Three of these cross-members are needed a year, one for each simulator, to stop the two rear rafters of its aluminium roof truss from spreading or closing as the machine shakes. The rafters are Ø50 tubes that fall from a common peak to either side at 36.8° to the cross-member, and it joins them 830 mm down from the peak, where their axes are 1,328 mm apart. It carries about 1 kN along its length, in either direction.

A load of 1 kN hardly stresses any tube: 30 × 2 mm has 176 mm², so 6 MPa. Buckling decides, because the load also pushes. Over 1,328 mm, a 30 × 2 mm tube in aluminium 6061 buckles at π² × 69,000 × 17,300 / 1,328² = 6.7 kN, more than six times the load. A 20 mm tube would manage 1.8 kN, too little margin for a member that could also be leaned on or used as a handhold during assembly.

The tube is sawn from stock, and each end is notched to the rafter's 50 mm diameter at its slant. The weld then runs all round the joint and the rafter's wall stays whole. At 30 mm the collar is well narrower than the rafter, so there is room for that weld.

CAD program (build123d, mm):

```python
"""Collar."""

import math
from build123d import *

def sin(degrees):
    return math.sin(math.radians(degrees))


def cos(degrees):
    return math.cos(math.radians(degrees))


def tan(degrees):
    return math.tan(math.radians(degrees))


BOTH, RIGHT, LEFT, ACROSS = (1, -1), (1,), (-1,), (0,)
UPPER_R = 1110
FRAME_CENTRE_Y = 648
FRAME_BOX = (90, 90, 3)
MAIN_APOTHEM = 668
JOINT_BOX = (150, 150, 6)
OUTRIGGER_BOX = (50, 70, 4)
OUTRIGGER_SIDE = 670
EDGE_BOX = (40, 60, 2)
EDGE_BEAM_R = 1525
MID_FOOT_R = 1213
END_FOOT_R = 1877
RISER_H = 70
STAY_LUG_R = 1500
FOOT_T = 8
FOOT_PAD_T = 10
WING_T = 10
KING_BOX = (70, 70, 3)
SCREEN_Y = 590
SCREEN_Z = (85, 1312)
SCREEN_R = 1890
SCREEN_LEAN = 12.5
SCREEN_MID = sum(SCREEN_Z) / 2
FILM_T = 0.5
BATTEN_T = 5
RIB_BOX = (20, 40, 2)
POST_X = 1395
TUBE_WALL = 2
NODES = {
    "peak": ((0, 540, 2190), 100),
    "eave": ((POST_X, 0, 1295), 66),
    "side": ((2050, 975, 1390), 60),
    "brow": ((2080, 1890, 1750), 60),
    "hanger": ((1340, 2130, 1390.5), 60),
    "hub": ((0, 505, 1880), 60),
}
INNER_FOOT, CLAMP_Z, CLAMP_T, CLAMP_Y = (817, 183), 400, 6, SCREEN_Y - RIB_BOX[1] / 2
PROJECTOR_PLATE_T = 6
PROJECTOR_PITCH, PROJECTOR_YAW = 24, 60
SLEEVE_D = 50
SLEEVE_SPAN = (570, 905)
SIDE_PROJECTOR, MIDDLE_PROJECTOR = (460, 850, 1790), (0, 700, 1775)  # the middle of the top face
TUBES = {
    "Rear rafter": (50, BOTH, "peak", "eave", None),
    "Front rafter": (50, BOTH, "peak", "brow", None),
    "Side rafter": (45, BOTH, "peak", "side", None),
    "Inner rafter": (40, BOTH, "peak", "hanger", None),
    "Crown post": (40, RIGHT, "peak", "hub", None),
    "Rear eave": (50, ACROSS, "eave", "eave", [(0, -52, -86), (0, -400, 0)]),
    "Rear post": (60, BOTH, "eave", "rear foot", None),
    "Front tie": (35, ACROSS, ("Inner rafter", 1420), ("Inner rafter", 1420), [(1, 36, -18), (0, 0, 800)]),
    "Collar": (30, ACROSS, ("Rear rafter", 830), ("Rear rafter", 830), [(0, -21, -34), (0, 0, -800)]),
    "Projector bar": (30, ACROSS, ("Inner rafter", 670), ("Inner rafter", 670), [(1, 36, -18), (0, 0, 800)]),
    "Brow tie": (35, BOTH, ("Front rafter", 2460), ("Side rafter", 2180), [(61, 28, -20), (800, 0, 0)]),
    "Hanger tie": (25, BOTH, ("Front rafter", 2460), ("Inner rafter", 2160), [(31, 24, -10), (0, 800, 800)]),
    "Side eave": (30, BOTH, ("Side rafter", 2190), ("Rear rafter", 1690), [(36, 1, -17), (800, -400, 0)]),
    "Gable strut": (25, BOTH, ("Rear rafter", 830), ("Rear eave", 820), [(-40, 1, 1), (0, -800, 800)]),
    "Hub strut": (25, BOTH, ("Crown post", 240), ("Rear eave", 840), [(17, -2, 36), (0, 800, -400)]),
    "Hub tie": (25, BOTH, ("Crown post", 220), ("Rear rafter", 820), [(23, 11, -31), (0, 0, -800)]),
    "Under web A": (25, BOTH, ("Side rafter", 2150), ("Inner rafter", 1420), [(26, 22, -21), (0, -400, -800)]),
    "Under web B": (20, BOTH, ("Side rafter", 1370), ("Inner rafter", 1380), [(35, 20, 1), (800, 0, 0)]),
    "Hip strut": (30, BOTH, ("Side rafter", 1370), ("Rear rafter", 1640), [(36, 1, -17), (0, 400, -800)]),
    "Hip tie": (25, BOTH, ("Side rafter", 1330), ("Rear rafter", 830), [(39, -6, -8), (0, 0, 800)]),
    "Hub stay": (20, BOTH, ("Crown post", 190), ("Side rafter", 1370), [(23, 2, -33), (0, 0, -800)]),
    "Top web A": (25, BOTH, ("Front rafter", 1750), ("Side rafter", 2080), [(38, 12, -2), (800, 0, 0)]),
    "Top web B": (25, BOTH, ("Front rafter", 1700), ("Side rafter", 1390), [(36, 15, -10), (800, 0, 800)]),
    "Top web C": (25, BOTH, ("Front rafter", 1140), ("Side rafter", 1330), [(38, 13, -3), (0, -800, 800)]),
    "Top web D": (20, BOTH, ("Front rafter", 1110), ("Side rafter", 830), [(39, 10, 1), (0, 0, 800)]),
    "Top web E": (20, BOTH, ("Front rafter", 700), ("Side rafter", 800), [(28, 19, -20), (0, 0, -800)]),
    "Front web A": (25, BOTH, ("Front rafter", 1750), ("Inner rafter", 2110), [(30, 25, -11), (0, 800, 800)]),
    "Front web B": (25, BOTH, ("Front rafter", 1710), ("Inner rafter", 1450), [(28, 26, -10), (0, 800, 800)]),
    "Front web C": (25, BOTH, ("Front rafter", 1150), ("Inner rafter", 1340), [(28, 29, -4), (0, 800, 800)]),
    "Under web C": (20, BOTH, ("Side rafter", 810), ("Inner rafter", 1320), [(24, 17, -27), (0, 0, -800)]),
    "Side post": (50, BOTH, "side", "side foot", None),
    "Brow strut": (30, BOTH, ("Front rafter", 2410), ("Side post", 1270), [(-2, 14, -38), (0, 0, -800)]),
    "Front strut": (35, BOTH, ("Front rafter", 2480), "front foot", None),
    "Side diagonal": (45, BOTH, ("Rear post", 30), "middle foot", None),
    "Screen knee": (30, BOTH, ("Side post", 1270), "clamp front", [(10, -35, 0), (800, 0, 0)]),
    "Screen diagonal": (30, BOTH, ("Rear post", 120), "clamp back", [(33, 0, -22), (0, 0, -800)]),
    "Rear diagonal": (45, LEFT, ("Rear post", 100), "inner foot", None),
    "Door brace": (30, RIGHT, ("Rear eave", 660), ("Rear post", 440), [(-27, 0, -29), (0, 0, -800)]),
    "Upper door stay": (20, RIGHT, ("Rear post", 460), ("Screen diagonal", 1020), [(9, 10, -38), (0, 0, -800)]),
    "Lower door stay": (20, RIGHT, ("Rear post", 1200), "clamp low", [(25, 30, -6), (0, 0, -800)]),
    "Side hanger": (30, BOTH, ("Front rafter", 540), "side projector", None),
    "Outer stay": (25, BOTH, ("Side rafter", 640), "outer plate", None),
    "Inner stay": (25, BOTH, ("Inner rafter", 760), "inner plate", None),
    "Middle stay": (35, RIGHT, ("Crown post", 130), "middle plate", None),  # it holds the middle projector against sway
    "Middle hanger": (25, RIGHT, ("Projector bar", 403), "middle projector", None),
}


def from_centre(heading, radial, sideways, z=0):
    """A point of the deck, given along and across a heading from the middle of the moving frame."""
    return Vector(radial, sideways, z).rotate(Axis.Z, heading) + (0, FRAME_CENTRE_Y, 0)


OUTRIGGER_ROOT = MAIN_APOTHEM + FRAME_BOX[0] / 2


def on_rib(z, behind):
    """The radius at height z of a line that lies so far behind a rib's front face."""
    return SCREEN_R + (z - SCREEN_MID) * tan(SCREEN_LEAN) + (FILM_T + BATTEN_T + behind) / cos(SCREEN_LEAN)


UP = Vector(0, 0, 1)


def projector_place(side):
    """The top face of a projector, which looks along its y."""
    x, y, z = SIDE_PROJECTOR if side else MIDDLE_PROJECTOR
    return Pos(side * x, y, z) * Rot(0, 0, -side * PROJECTOR_YAW) * Rot(-PROJECTOR_PITCH, 0, 0)


def heading_of(degrees):
    return Vector(cos(degrees), sin(degrees))


FACES = {  # flat faces on which tubes end: a point on the right side, and the face's normal
    "rear foot": (Vector(POST_X, 0, WING_T + FOOT_T), UP),
    "inner foot": (Vector(*INNER_FOOT, WING_T + FOOT_T), UP),
    "middle foot": (from_centre(30, MID_FOOT_R, -OUTRIGGER_SIDE, FOOT_PAD_T + FOOT_T), UP),
    "side foot": (from_centre(30, END_FOOT_R, -OUTRIGGER_SIDE, RISER_H + FOOT_PAD_T + FOOT_T), UP),
    "front foot": (from_centre(30, END_FOOT_R, OUTRIGGER_SIDE, RISER_H + FOOT_PAD_T + FOOT_T), UP),
    **{name: (top.origin, top.z_dir) for name, side in (("side projector", 1), ("middle projector", 0)) for top in [Plane(projector_place(side)).offset(PROJECTOR_PLATE_T)]},
    **{name: ((projector_place(side) * Pos(*at, PROJECTOR_PLATE_T)).position, Plane(projector_place(side)).z_dir)
       for name, side, at in (("middle plate", 0, (0, -52)), ("outer plate", 1, (48, 0)), ("inner plate", 1, (-48, 0)))},
    "clamp front": (Vector(on_rib(CLAMP_Z, 44), CLAMP_Y, CLAMP_Z), heading_of(90)),
    "clamp back": (Vector(on_rib(CLAMP_Z, 30), CLAMP_Y - CLAMP_T, CLAMP_Z + 12), heading_of(270)),
    "clamp low": (Vector(on_rib(CLAMP_Z, 30), CLAMP_Y - CLAMP_T, CLAMP_Z - 40), heading_of(270)),
    "king post": (Vector(KING_BOX[0] / 2, FRAME_CENTRE_Y - MAIN_APOTHEM, -490), heading_of(0)),
    "main beam inside": (from_centre(30, MAIN_APOTHEM - FRAME_BOX[0] / 2, -520, -FRAME_BOX[1] / 2), heading_of(210)),
    "main beam outside": (from_centre(30, OUTRIGGER_ROOT, -560, -20), heading_of(30)),
    "edge beam": (from_centre(30, EDGE_BEAM_R - EDGE_BOX[0] / 2, 560, -20), heading_of(210)),
    "outrigger lug": (from_centre(30, STAY_LUG_R - OUTRIGGER_BOX[1] / 2, -OUTRIGGER_SIDE, -88), heading_of(210)),
    "corner lug": (from_centre(330, UPPER_R + JOINT_BOX[1] / 2 + RISER_H / 2, OUTRIGGER_BOX[0] / 2, -105), heading_of(60)),
}
BRACES = {
    "Keel brace": (40, BOTH, "king post", "main beam inside", [(0, 0, -200)]),
    "Plan brace": (40, BOTH, "main beam outside", "edge beam", [(0, 0, -200)]),  # the left one carries the walking panel
    "Outrigger stay": (25, BOTH, "outrigger lug", "corner lug", [(0, 0, -200)]),
}
MEMBERS = TUBES | BRACES


def flipped(point, side):
    x, y, z = point
    return Vector(side * x, y, z)


def end_point(end, side):
    if isinstance(end, str):
        return flipped((NODES | FACES)[end][0], side)
    start, finish = tube_line(end[0], side)
    return start + (finish - start).normalized() * end[1]


def tube_ends(name, side):
    _, sides, first, second, _ = MEMBERS[name]
    return (first, side), (second, -side if sides == ACROSS else side)


def tube_line(name, side):
    return [end_point(*end) for end in tube_ends(name, side)]


def on_sleeve(end):
    return end[0] == "Side rafter" and SLEEVE_SPAN[0] < end[1] < SLEEVE_SPAN[1]


def tube_seats(name, side):
    """For each end: the plane that it is sawn on (or None), and the tubes that it is notched for, as (point, direction, diameter)."""
    d, line, seats = MEMBERS[name][0], tube_line(name, side), []
    for (end, hand), here, there in zip(tube_ends(name, side), line, reversed(line)):
        inward, cut, mates = (there - here).normalized(), None, []
        if end in FACES:
            cut = (here, flipped(FACES[end][1], hand))
        elif end in NODES:
            ball = NODES[end][1] / 2
            cut = (here + inward * math.sqrt(ball**2 - (d / 2 - TUBE_WALL) ** 2), inward)
            mates = node_mates(name, end, hand, inward)
        else:
            mates = [(end[0], hand)]
        ways = [(b - a).normalized() for a, b in (tube_line(*mate) for mate in mates)]
        seats.append((cut, [(here, way * math.copysign(1, way.dot(inward)), SLEEVE_D if on_sleeve(end) else TUBES[mate[0]][0]) for way, mate in zip(ways, mates)]))
    return seats


def node_mates(name, node, side, inward):
    """The earlier tubes that leave the same node at so small an angle that this one must be notched for them."""
    mates, ways = [], []
    for other in list(TUBES)[: list(TUBES).index(name)]:
        line = tube_line(other, side)
        for end, here, there in zip(tube_ends(other, side), line, reversed(line)):
            if end == (node, side):
                room = sum(math.degrees(math.asin(TUBES[n][0] / NODES[node][1])) for n in (name, other))
                angle = (there - here).get_angle(inward)
                behind = any(max(way.get_angle(inward), way.get_angle(there - here)) < angle for way in ways)
                if angle < room - 4 and not behind:
                    mates.append((other, side))
                    ways.append(there - here)
    return mates


def tube_plane(line, seats):
    """A tube lies along x from its first end; z is in the plane of its first notch or mitre."""
    along = (line[1] - line[0]).normalized()
    leans = [way for _, mates in seats for _, way, _ in mates] + [cut[1] for cut, _ in seats if cut] + [Vector(0, 1, 0)]
    lean = next(v for v in leans if v.cross(along).length > 1e-3)
    return Plane(line[0], along, lean - along * lean.dot(along))


def tube_data(name, side=1):
    return MEMBERS[name][0], tube_line(name, side), tube_seats(name, side)


def notched(d, line, seats):
    """A round tube, sawn and notched to sit on what it joins."""
    plane, (a, b) = tube_plane(line, seats), line
    with BuildPart() as member:
        over = [d if cut else 0 for cut, _ in seats]
        with BuildSketch(Plane.YZ.offset(-over[0])):
            Circle(d / 2)
            Circle(d / 2 - TUBE_WALL, mode=Mode.SUBTRACT)
        extrude(amount=(b - a).length + sum(over))
        for cut, mates in seats:
            if cut:
                split(bisect_by=seen_from(plane, *cut), keep=Keep.TOP)
            for point, way, size in mates:
                with Locations(seen_from(plane, point, way)):
                    Cylinder(size / 2, 500, mode=Mode.SUBTRACT)
    return member.part


def seen_from(plane, point, way):
    origin = plane.to_local_coords(point)
    return Plane(origin, z_dir=plane.to_local_coords(point + way) - origin)


name = "Collar"
side = 1

result = notched(*tube_data(name, side))
```
